- One of two plates that join a rule's leg to its centre pivot and give that joint its friction.
- Datum: the pivot, x along the leg, y toward the leg's outer edge at y = 17.5.
- Leg: recess 0.82 deep (0.02 of it for varnish), from x = 0 to 28 and y = 0 to 17.5; 1.5 mm rivets with 2.1 mm 90° heads at (15, 10.5), (24, 10.5) and (24, 3.5).
- Pivot: 2.97 mm, with a 3.9 mm 90° head, flush.
- Underneath, a disc bears only from R8 to R9. The pivot draws the plate's middle 0.06 mm toward it; about 90 N is wanted.
- The facing plate is hollowed to R9.3. Its edge lands at x = 0, y = 9.8 to 17, and stops the joint with 56 N.
- The outer face carries millimetres, 500 at x = 0 and falling, read at y = 17.5.
- Quantity: 20,000 a year.

This plate is a spring as well as a bracket, so it is hard brass strip, C260. At 0.8 mm thick it fills the recess less the varnish. Carried at R8, it gives an estimated 88 N for 0.06 mm of draw, to be tested.

The round head is R9, to match the disc's rim, and keeps 0.3 mm from the facing hollow. Beside it the square end at x = 0 is the stop: 56 N over about 7 x 0.8 mm is only 10 MPa. Corners are rounded to 0.5 mm.

It is pierced, countersunk and blanked in one die. The pivot's countersink is 0.45 mm deep, which leaves 0.35 mm of straight hole.

The millimetre lines are engraved afterwards, 0.15 mm deep so as to take little from the sheet. None is cut within 0.5 mm of either end.

The part in FreeCAD (millimetres):

```python
"""Upper head plate. The origin is midway across the leg and through the sheet, so the pivot is at y = -8.75."""

from math import cos, radians, sin

import FreeCAD as App
import Part
from FreeCAD import Vector

WIDTH = 17.5
LINES = {1: 3.5, 5: 5, 10: WIDTH}  # lengths of the short lines
LINE_DEPTH = 0.15
HEAD_R = 9
WING = 28
WING_T = 0.8  # hard strip
WING_CORNER = 0.5
WING_RIVETS = [(15, 10.5), (24, 10.5), (24, 3.5)]
RIVET = (1.5, 2.1)  # hole, head
CENTRE_PIVOT = (3, 3.9)


def from_pivot(places):
    """Places of the centre joint, in the coordinates of the wing."""
    return [(x, y - WIDTH / 2) for x, y in places]


def ticks():
    """(x, length) of each millimetre line of the wing."""
    return [(x, max(size for n, size in LINES.items() if x % n == 0)) for x in range(1, WING)]


def wing_outline():
    """The plate's outline, with the round head about the pivot."""
    z = -WING_T / 2
    head_start = Vector(HEAD_R, -WIDTH / 2, z)
    head_end = Vector(0, HEAD_R - WIDTH / 2, z)
    straight = Part.makePolygon([
        head_end,
        Vector(0, WIDTH / 2, z),
        Vector(WING, WIDTH / 2, z),
        Vector(WING, -WIDTH / 2, z),
        head_start,
    ])
    head = Part.Arc(
        head_start,
        Vector(-HEAD_R * cos(radians(45)), -WIDTH / 2 - HEAD_R * sin(radians(45)), z),
        head_end,
    )
    return Part.Face(Part.Wire(straight.Edges + [head.toShape()]))


part = wing_outline().extrude(Vector(0, 0, WING_T))
corners = [e for e in part.Edges if e.BoundBox.ZLength > WING_T / 2]
part = part.makeFillet(WING_CORNER, corners)

for (hole, head), places in [(RIVET, WING_RIVETS), (CENTRE_PIVOT, [(0, 0)])]:
    for x, y in from_pivot(places):
        part = part.cut(Part.makeCylinder(hole / 2, WING_T, Vector(x, y, -WING_T / 2)))
        part = part.cut(Part.makeCone(0, head / 2, head / 2, Vector(x, y, WING_T / 2 - head / 2)))

# What the engraver takes from the upper face, working in from the outer edge
grooves = []
for x, length in ticks():
    half = LINE_DEPTH * sin(radians(60))
    bottom = Vector(x, WIDTH / 2, WING_T / 2 - LINE_DEPTH)
    left = Vector(x - half, WIDTH / 2, WING_T / 2 + LINE_DEPTH / 2)
    right = Vector(x + half, WIDTH / 2, WING_T / 2 + LINE_DEPTH / 2)
    profile = Part.Face(Part.makePolygon([bottom, right, left, bottom]))
    grooves.append(profile.extrude(Vector(0, -length, 0)))
part = part.cut(grooves)

result = part
Part.show(result)
```
